The connector panel on a palletizing robot's foot must keep out dust and spray (IP63) and come off for service. Design the seal between the flat steel panel and the iron base; 300 a year. The base has a window 124 × 76 mm with 11 mm corners. Round it runs a rebate 12 mm wide and 2 mm deep, with 23 mm outer corners, and the panel seats on the iron outside that.

Eight M4 threads go right through the panel, at 24 and 56 mm to each side of the window's centre and 41.5 mm above and below it. Water must not get in along them. Temperatures run from 0 to 45 °C.

The panel lands on iron, so the rebate's depth sets the squeeze and the screws can't crush the seal. Closed-cell foam 3 mm thick in a 2 mm rebate is squeezed by a third.

The ring is 147 × 99 mm outside and 125 × 77 mm inside, 11 mm wide. That leaves 0.5 mm to each edge of the rebate, so it drops in without folding. The width also covers the eight M4 threads: at 41.5 mm from the centre they fall between the ring's edges at 38.5 and 49.5 mm, and foam presses on their inner ends.

A flat ring with round corners is cut in one stroke on a steel-rule die, which is cheap enough to make for 300 a year. An adhesive back holds it to the base while the panel is off.

CAD program (CadQuery, mm):

```python
"""Panel gasket."""

import cadquery as cq

PANEL_WINDOW = (124, 76)
WINDOW_CORNER = 11
FOAM = 3
GASKET_GAP = 0.5
PANEL_REBATE = 12


def rebate(window, width):
    """Width, height and corner radius, that far outside a window."""
    return window[0] + 2 * width, window[1] + 2 * width, WINDOW_CORNER + width


def rounded_plate(length, height, radius):
    """A foam-thick plate with rounded corners."""
    return cq.Workplane("XY").rect(length, height).extrude(FOAM).edges("|Z").fillet(radius)


window = PANEL_WINDOW
width = PANEL_REBATE

gasket = rounded_plate(*rebate(window, width - GASKET_GAP)).cut(
    rounded_plate(*rebate(window, GASKET_GAP))
)

result = gasket
```
